A cantilever frame has two upright webs, each 10 mm thick, whose lower edges rise 89 mm over a run of 520 mm toward the tip. This piece stiffens one such edge, where lifting loads at the tip put up to 14 kN of compression if one web takes them all. Measured from the frame's middle plane, the web lies between 140 and 150 mm, and everything inside 105 mm must stay free for a moving column. A 10 mm base plate ends where the slope begins and a 5 mm tip plate begins where it ends. The web is mild steel, and 400 a year are required.

The edge of a 10 mm web under compression wants width, to keep it from bowing sideways. A flat strip gives that with the least work, so I laser-cut it from 5 mm S235, which welds readily to the web.

It is 45 mm wide: flush with the web's outer face at 150 mm and reaching in to the 105 mm limit, so it uses all the width there is. Its section is 225 mm2, and 14 kN gives 62 MPa.

The slope measures about 528 mm. The strip is 525 mm long, which leaves roughly 1 mm at each end, so it drops in between base and tip plate without fitting. It needs no holes or bends.

The model, in CadQuery:

```python
"""Kick flange. The strip under each web's slope.

x runs up the slope from the base plate's end, and the web's edge lies on z = 0.
y is measured from the strip's own middle, which is 127.5 from the frame's middle plane.
"""

import math
import cadquery as cq

PLATE_Z = (383, 413)
EAR_X = 250
NOTCH_HALF = 105
BASE_Z = (PLATE_Z[1], PLATE_Z[1] + 10)
KICK_HALF = 150
TAPER_END_X, KICK_TIP_Z, STRIP_T = 770, 512, 5

TAPER = math.degrees(math.atan2(KICK_TIP_Z - BASE_Z[1], TAPER_END_X - EAR_X))

start_x = 1
end_x = round((TAPER_END_X - EAR_X) / math.cos(math.radians(TAPER))) - 2

result = (
    cq.Workplane("XY", origin=(start_x, 0, -STRIP_T))
    .box(end_x - start_x, KICK_HALF - NOTCH_HALF, STRIP_T, centered=(False, True, False))
)
```
